Under a sliding quill hangs a head in which one central gear drives two tool spindles, 30 mm to either side; this is the head's lower housing, measured down from its joint with the cap. The three gears stand in line, 33 mm across their tips and 15 mm wide with their hubs, above a floor at 26; each tool spindle has two bearings, 32 × 9, from 26 to 35 and from 60 to 69, and the central gear's end screw needs 6 mm more below the floor. The cap has a 106 mm spigot, 2.3 long, whose face bears on the housing while the cap's shoulder stands 0.3 off the rim, and four M5 threads on a 96 mm circle, 55° to either side of the gears' line. Each tool pushes up with 375 N, grease must stay in, and since a spring holds the head up without air, the housing may weigh 2 kg; four are made a year.

The weight limit settles the material. In aluminium 6061-T6 the housing weighs about 1.5 kg; in steel it would be about 4.4. It is turned to 116 across and 69 high, then milled and bored from both ends.

One slot, 38 wide with round ends, holds all three gears and clears their tips by 2.5 mm. At its ends a ledge 4 mm wide is left inside the spigot's recess, and there the cap closes the grease room.

Each spindle's bearings sit in seats from above and below, with a 27 mm bore between them. The shoulder this leaves is 2.5 wide and takes a tool's thrust at 375 / 232 = 1.6 N/mm². A 22 mm recess in the floor clears the central gear's end screw.

Four M5 screws come up from below, with their heads sunk 16 mm. An M8 hole in the side, level with the gears, lets grease in.

CAD program (OpenSCAD, mm):

```openscad
/*
Head body. z points up, and the housing's rim, at its joint with the cap, lies at z = -209.
*/

$fn = 192;

eps = 0.01;

CLEAR_5 = 5.5;  // ISO 273 medium
SPOT_5 = 9.5;   // counterbore
LEAD_IN = 0.5;
SNUG = 0.01;
BALL_D = 32;
BALL_W = 9;
HEAD_D = 116;
HEAD_SEAM = -209;
HEAD_LOW = -278;
HEAD_CIRCLE = 96;
GREASE_ANGLE = -30;
TOOL_X = 30;
GEAR_HUB = 3;
GEAR_W = 12;
GEAR_ROOM = 38;
GEAR_FLOOR = -235;

module disc(diameter, z0, z1) {
    translate([0, 0, z0])
        cylinder(d = diameter, h = z1 - z0);
}

// A seat with its lead-in.
module bore(diameter, floor, mouth) {
    up = mouth > floor ? 1 : -1;
    r = diameter / 2;
    rotate_extrude()
        polygon([
            [0, floor],
            [r, floor],
            [r, mouth - up * LEAD_IN],
            [r + LEAD_IN, mouth],
            [r + LEAD_IN, mouth + up * eps],
            [0, mouth + up * eps]
        ]);
}

// A hole down along -z from the origin.
module drilled(diameter, depth) {
    disc(diameter, -depth, eps);
}

module counterbored(depth, seat) {
    drilled(CLEAR_5, depth);
    drilled(SPOT_5, seat);
}

// The turned blank, with a shallow recess in its rim and a lead-in on every outer corner.
module blank() {
    r = HEAD_D / 2;
    recess_r = (HEAD_D - 10) / 2;
    rotate_extrude()
        polygon([
            [0, HEAD_LOW],
            [r - LEAD_IN, HEAD_LOW],
            [r, HEAD_LOW + LEAD_IN],
            [r, HEAD_SEAM - LEAD_IN],
            [r - LEAD_IN, HEAD_SEAM],
            [recess_r + LEAD_IN, HEAD_SEAM],
            [recess_r, HEAD_SEAM - LEAD_IN],
            [recess_r, HEAD_SEAM - 2],
            [0, HEAD_SEAM - 2]
        ]);
}

module gear_room() {
    translate([0, 0, GEAR_FLOOR])
        linear_extrude(HEAD_SEAM - GEAR_FLOOR + eps)
            hull()
                for (a = [-1, 1])
                    translate([a * TOOL_X, 0])
                        circle(d = GEAR_ROOM);
}

module head_screws() {
    for (angle = [55, 125, 235, 305])
        rotate([0, 0, angle])
            translate([HEAD_CIRCLE / 2, 0, HEAD_LOW])
                rotate([180, 0, 0])
                    counterbored(HEAD_SEAM - HEAD_LOW + eps, 16);
}

module grease_plug() {
    rotate([0, 0, GREASE_ANGLE])
        translate([HEAD_D / 2 - 1, 0, GEAR_FLOOR + GEAR_HUB + GEAR_W / 2])
            rotate([0, 90, 0]) {
                translate([0, 0, 2])
                    drilled(15, 2);
                drilled(8, 20);
            }
}

difference() {
    blank();
    gear_room();
    disc(22, GEAR_FLOOR - 6, GEAR_FLOOR + eps);
    for (a = [-1, 1])
        translate([a * TOOL_X, 0, 0]) {
            bore(BALL_D - SNUG, GEAR_FLOOR - BALL_W, GEAR_FLOOR);
            bore(BALL_D - SNUG, HEAD_LOW + BALL_W, HEAD_LOW);
            disc(27, HEAD_LOW - eps, GEAR_FLOOR + eps);
        }
    head_screws();
    grease_plug();
}
```
